Design the tray under a plastic spray tank on a tracked carrier. There is one on each side, the second turned end for end; 600 a year.

All sizes are from the tray's centre. The tank is HDPE, 1,486 long and 246 wide, and weighs 155 kg full; count on 3 g over rough ground. It swells in the sun by up to 7 mm in length and must not wander. Three arms, each 20 mm wide, cross under the tray at 360 ahead, 80 behind and 520 behind, and carry it. In the middle of both tank ends sits a hose fitting with a 38 mm hexagon nut, its centre 45 above the tank's floor. Strap eyes sit on the long sides at 420 ahead and behind.

Spilt spray has to run out. Overall limits are 1,560 by 290 mm.

A shallow pan with four upturned sides holds the tank without bolts. Outside it is 1,500 by 260 by 38 in 2.5 mm S235, which leaves 9 mm in all for the tank's swelling, lengthwise and across. It is laser-cut and bent, and the flanges run on to close the corners.

The front end overhangs most. At the edge of the first floor opening, 358 mm of tank press with 1.02 N/mm, or 65 N m, and 196 N m at 3 g. The two flanges with the floor strips beside them have a modulus of about 1,900 mm³, so they bear roughly 100 MPa.

Seven openings, 170 wide, drain the floor and save weight. The 50 mm bands between them lie at 80, 360 and 520 both ahead of and behind the centre. An arm therefore always meets a band, whichever way round the tray sits.

Notches 60 wide in both end flanges, from 20 mm up, clear the fittings' nuts.

The model, in CadQuery:

```python
"""Tank tray."""

import cadquery as cq

EDGE_BREAK = 0.3  # brushed onto the cut edges that a hand meets; small pieces are tumbled instead
TRAY_W = 260
TRAY_L = 1500
TRAY_H = 38
TRAY_T = 2.5


def channel(plane, half, reach):
    """A sheet bent up at both sides, with an inside radius of one thickness."""
    t = TRAY_T
    return (
        cq.Workplane(plane)
        .moveTo(-half, TRAY_H)
        .vLineTo(2 * t)
        .tangentArcPoint((2 * t, -2 * t))
        .hLineTo(half - 2 * t)
        .tangentArcPoint((2 * t, 2 * t))
        .vLineTo(TRAY_H)
        .hLine(-t)
        .vLineTo(2 * t)
        .tangentArcPoint((-t, -t))
        .hLineTo(-half + 2 * t)
        .tangentArcPoint((-t, t))
        .vLineTo(TRAY_H)
        .close()
        .extrude(reach, both=True)
    )


w, l, bend = TRAY_W / 2, TRAY_L / 2, 2 * TRAY_T + 1
piece = channel("XZ", w, l - bend).union(channel("YZ", l, w - bend))

# the flanges run on to close the corners
flanges = cq.Workplane("XY", origin=(0, 0, bend))
side_flanges = (
    flanges.pushPoints([(w - TRAY_T / 2, 0), (-w + TRAY_T / 2, 0)])
    .rect(TRAY_T, 2 * (l - 3))
    .extrude(TRAY_H - bend)
)
end_flanges = (
    flanges.pushPoints([(0, l - TRAY_T / 2), (0, -l + TRAY_T / 2)])
    .rect(2 * (w - 3), TRAY_T)
    .extrude(TRAY_H - bend)
)
piece = piece.union(side_flanges).union(end_flanges)

# notches for the tank outlets
notches = cq.Workplane("XZ").center(0, 40).rect(60, 40).extrude(l, both=True).edges("|Y").fillet(4)
piece = piece.cut(notches)

for a, b in ((-705, -545), (-495, -385), (-335, -105), (-55, 55), (105, 335), (385, 495), (545, 705)):
    window = (
        cq.Workplane("XY")
        .center(0, (a + b) / 2)
        .rect(170, b - a)
        .extrude(TRAY_T)
        .edges("|Z")
        .fillet(20)
    )
    piece = piece.cut(window)

# The outline and the openings are chamfered on both faces of the sheet,
# but not the edges across its thickness or the lines where the bends begin.
kept = (TRAY_T, 2 * (l - bend), 2 * (w - bend))
result = piece.edges().filter(
    lambda e: all(abs(e.Length() - length) > 0.01 for length in kept)
).chamfer(EDGE_BREAK)
```
